A camera head on an aircraft turns on a hollow shaft in two bearings. This part closes the fixed base at the rear and holds the rear bearing in line with the front one. Datum: the base's rear face, distances aft.

The base is 60 mm in diameter with a 50.05 mm bore, and has four M2.5 threads on a 55 mm circle. The bearing is 20 × 32 × 7 and lies from 1 to 8 mm. Behind it, from 8 to 9.2 mm, sits the 20 mm shaft's circlip (DIN 471), which is fitted from the rear and needs a 28.4 mm opening. An encoder ring, 37 mm in diameter, turns with the shaft from 11 to 15 mm. Its fixed reader stands at 3 mm on two M2 screws, 16 mm apart and 20 mm to one side of the axis. The motor's lead, 2 mm thick, comes out of the base in a 4 mm rubber sleeve, 20.5 mm off the axis.

In the hardest landing the bearing pushes sideways with 1,040 N. 150 a year.

Alignment decides the process. Spigot and bearing seat are turned in one chucking, so they share an axis. 6061-T6 is light and takes the threads.

The spigot is 50.01 mm in a 50.05 mm bore and 2 mm long. Between its chamfers it takes the 1,040 N at about 15 MPa, so the screws only clamp. The flange is 3 mm thick, which puts the reader at its height and gives its M2 screws 3 mm of thread.

The bearing sits in a 32.03 mm bore, with room for retaining compound, against a 1.5 mm shoulder, whose 29.5 mm bore lets the circlip through. The sleeve round it is 35 mm outside and ends at 9.5 mm, so the encoder ring runs 1.5 mm clear. That diameter also leaves room beside it for the lead's 4 mm hole.

CAD program (CadQuery, mm):

```python
"""Roll cap. z runs aft; the datum, the base's rear face, lies at z = 33."""

import cadquery as cq

SIDES = LEFT, RIGHT = -1, 1
LEAD_IN = 0.3  # chamfer on turned edges
CLEAR = {2: 2.2, 2.2: 2.4, 2.5: 2.7, 2.9: 3.2, 3: 3.2, 4: 4.3, 5: 5.4}  # clearance holes
CAP_OUTSIDE = [(50.01, 31), (50.01, 33), (60, 33), (60, 36), (35, 36), (35, 42.5)]
CAP_INSIDE = [(46, 31), (46, 33), (32.03, 33), (32.03, 41), (29.5, 41), (29.5, 42.5)]
CAP_PORT = (0, 20.5)  # the roll motor's lead
CAP_CIRCLE = 55
ROLL_READER_R = 23.5
READER_HOLES = 16

CAP_FACE = CAP_OUTSIDE[3][1]
# proud corners, as (diameter, z)
CAP_PROUD = [CAP_OUTSIDE[i] for i in (0, 2, 3, 5)] + [CAP_INSIDE[i] for i in (0, 2, 4, 5)]

cap = (
    cq.Workplane("XZ")
    .polyline([(d / 2, z) for d, z in CAP_OUTSIDE + CAP_INSIDE[::-1]])
    .close()
    .revolve(360, (0, 0), (0, 1))
    .edges("%CIRCLE")
    .filter(lambda e: (round(2 * e.radius(), 3), round(e.Center().z, 3)) in CAP_PROUD)
    .chamfer(LEAD_IN)
)

cap = (
    cap.copyWorkplane(cq.Workplane("XY", origin=(0, 0, CAP_FACE)))
    .polarArray(CAP_CIRCLE / 2, 45, 360, 4)
    .hole(CLEAR[2.5])
    .pushPoints([CAP_PORT])
    .hole(4)
    .pushPoints([(ROLL_READER_R - 3.5, side * READER_HOLES / 2) for side in SIDES])
    .hole(2)
)

result = cap
```
